The long middle piece of a robot's upper arm, between two turned end fittings.

- Measured from the lower fitting's shoulder, the upper one's is at 394 mm. Both shoulders are 118 mm across.
- Each fitting has a plug of 110.8 mm, 25 mm long, to be bonded in with about 0.1 mm of epoxy a side.
- A 6 mm pin is pressed into each plug from outside once the tube is on, 12.5 mm from its shoulder. Both pins lie on one line along the arm and set the angle between the fittings. They must not set the length.
- Pipe clamps for 118 mm grip the outside at 55 and 343 mm.
- Loads: 433 N m at peak, bending or twisting. Under a steady 285 N m the ends may tilt by at most 1 mm per metre against each other.
- Wires run inside. 300 a year.

Stiffness governs. Drawn 6061 tube of 118 × 4 mm has a second moment of 2.33 million mm⁴. Over 394 mm, 285 N m tilts the ends by 0.7 mm per metre, inside the limit.

A drawn bore of 110 mm is too small for the plugs and not true enough for an even bond line. Both ends are therefore bored to 111 mm for 26 mm, with a chamfer to lead the plug in. The wall there is 3.5 mm, and 433 N m stresses it to about 12 N/mm² even without help from the plug.

The ends are faced square, since they seat on the fittings' shoulders and set the arm's length. Each pin gets a slot, 6.04 mm wide and 2 mm longer than the pin along the tube. It fixes the angle and leaves the length free. Both slots are milled in one set-up, which keeps them in line.

CAD program (CadQuery, mm):

```python
"""Upper arm tube."""

import cadquery as cq

UPPER_ARM = 613  # from axis to axis
SLIP_FIT = 0.04
LEAD_IN = 0.5
PIN_SLOT = 2
LARGE_BRANCH, MEDIUM_BRANCH = 97, 71  # from the joint's axis to the branch's face
UPPER_LENGTH = UPPER_ARM - LARGE_BRANCH - MEDIUM_BRANCH
UPPER_TUBE, TUBE_WALL = 118, 4
TUBE_LAP = 25
TUBE_BORING = 1
TUBE_PIN = 6  # one dowel in each plug clocks it, in a slot of the tube
UPPER_FLARE, TUBE_COLLAR = (12, 46), 5  # straight part and whole length of a flare
UPPER_TUBE_LENGTH = UPPER_LENGTH - UPPER_FLARE[1] - TUBE_COLLAR


def arm_tube(d, length):
    """Both ends are faced and bored for their plugs"""
    r, bore, deep = d / 2, d / 2 - TUBE_WALL, TUBE_LAP + 1
    seat = bore + TUBE_BORING / 2
    return (
        cq.Workplane("XZ")
        .polyline([
            (seat, LEAD_IN), (seat + LEAD_IN, 0), (r, 0),
            (r, length), (seat + LEAD_IN, length), (seat, length - LEAD_IN),
            (seat, length - deep), (bore, length - deep - 1),
            (bore, deep + 1), (seat, deep),
        ])
        .close()
        .revolve(360, (0, 0), (0, 1))
    )


def arm_tube_slots(d, length):
    """They run along the tube, so that the plugs' shoulders alone set the link's length and square it. The epoxy fills their ends"""
    width = TUBE_PIN + SLIP_FIT
    return (
        cq.Workplane("XZ", origin=(0, -d / 2, 0))
        .pushPoints([(0, TUBE_LAP / 2), (0, length - TUBE_LAP / 2)])
        .slot2D(PIN_SLOT + width, width, 90)
        .extrude(-(TUBE_WALL + 0.5))
    )


result = arm_tube(UPPER_TUBE, UPPER_TUBE_LENGTH).cut(arm_tube_slots(UPPER_TUBE, UPPER_TUBE_LENGTH))
```
